- Guards the water outlet on top of a pool robot. A 12 mm test finger must not pass through to the impeller.
- Heights are from the floor of its seat, a round recess 81.4 mm across and 1 mm deep, with a 75 mm opening for the water.
- Impeller blades end at -12, their screw at about -10.
- A cowl surrounds the outlet: its top plate lies from 12 to 14 and has a 79.4 mm hole.
- Flow 4 litres a second, straight up. Its thrust helps to press the robot down, so block as little as possible.
- The machine may be stood upside down on it: 80 N.
- Strong sun. It is a coloured feature that the buyer sees first.
- One per machine, 50,000 a year.

Open area and finger safety pull against each other. Radial bars spread apart towards the rim, so I put a ring at 21 mm radius and change the count there: 8 vanes inside and 16 outside. All are swept, and the gaps measured across them stay under 10 mm, so a 12 mm finger is stopped. About 3,300 mm² stays open, and 4 l/s passes at 1.2 m/s.

The vanes are 9 mm deep but only 1.9 mm thick, thinning to 1.55 at the top, both measured round the circle. Square across a swept vane it is less: at the rim about 1.2 mm, thinning to 0.9. That still makes them stiff against the 80 N and lets them draw from the mould. Were all 80 N on the hub, each of the 16 outer vanes would take 5 N at 33 mm from the rim, which bends it to about 12 MPa, and ASA bears some 40.

The outer ring drops into the recess with 0.1 mm of play all round. Near its top a shoulder sits just under the cowl's plate, so the cowl traps the grille as well as framing it. The top finishes flush with the cowl at 14 mm. It is moulded in turquoise ASA, coloured through, for the sun.

The part in CadQuery (millimetres):

```python
"""Grille. Here z is the height above the ground that the robot stands on: the floor of the grille's seat is at z = 252."""

import math
import cadquery as cq

SIDES = (1, -1)  # left, right
DRAFT = math.tan(math.radians(1))
GRILLE_SEAT = 252
GRILLE_TOP = 266
GRILLE_R = 39.5
GRILLE_RING_R, GRILLE_DEEP, INNER_VANES, OUTER_VANES = 21, 9, 8, 16


def turned(profile):
    """A (radius, height) profile, revolved about z."""
    return cq.Workplane("XZ").polyline(profile).close().revolve(360, (0, 0, 0), (0, 1, 0))


def post(d, tip, root):
    """A round boss or core pin: d across at its tip, and wider by its draft toward its root."""
    return turned([(0, tip), (d / 2, tip), (d / 2 + DRAFT * abs(root - tip), root), (0, root)])


def polar(r, angle):
    return r * math.cos(math.radians(angle)), r * math.sin(math.radians(angle))


def vane(r0, r1, sweep):
    """A swept vane from one radius to another, thinner at its top."""
    def section(z, thick):
        spine = [(r0, 0), ((r0 + r1) / 2, sweep * 0.42), (r1, sweep)]
        one, other = ([polar(r, a + s * math.degrees(thick / 2 / r)) for r, a in spine] for s in SIDES)
        return (
            cq.Workplane("XY", origin=(0, 0, z))
            .moveTo(*one[0])
            .threePointArc(one[1], one[2])
            .lineTo(*other[2])
            .threePointArc(other[1], other[0])
            .close()
            .val()
        )

    sections = [section(GRILLE_TOP - GRILLE_DEEP, 1.9), section(GRILLE_TOP, 1.55)]
    return cq.Workplane(obj=cq.Solid.makeLoft(sections, True))


low, r = GRILLE_TOP - GRILLE_DEEP, GRILLE_R
grille = turned([(r - 2.2, GRILLE_SEAT), (r + 1.1, GRILLE_SEAT), (r + 1.25, low), (r + 1.05, GRILLE_TOP - 2.05), (r + 0.05, GRILLE_TOP - 2.05), (r - 0.05, GRILLE_TOP), (r - 2.1, GRILLE_TOP), (r - 2.35, low)])
grille = grille.union(turned([(GRILLE_RING_R - 0.85, low), (GRILLE_RING_R + 0.85, low), (GRILLE_RING_R + 0.7, GRILLE_TOP), (GRILLE_RING_R - 0.7, GRILLE_TOP)]))
grille = grille.union(post(8, GRILLE_TOP, low))
for count, blade in (
    (INNER_VANES, vane(3.6, GRILLE_RING_R, 42)),
    (OUTER_VANES, vane(GRILLE_RING_R, r - 1.2, 26)),
):
    for i in range(count):
        grille = grille.union(blade.rotate((0, 0, 0), (0, 0, 1), i * 360 / count))
grille = grille.cut(post(4.4, GRILLE_TOP - 2, low))

result = grille
```
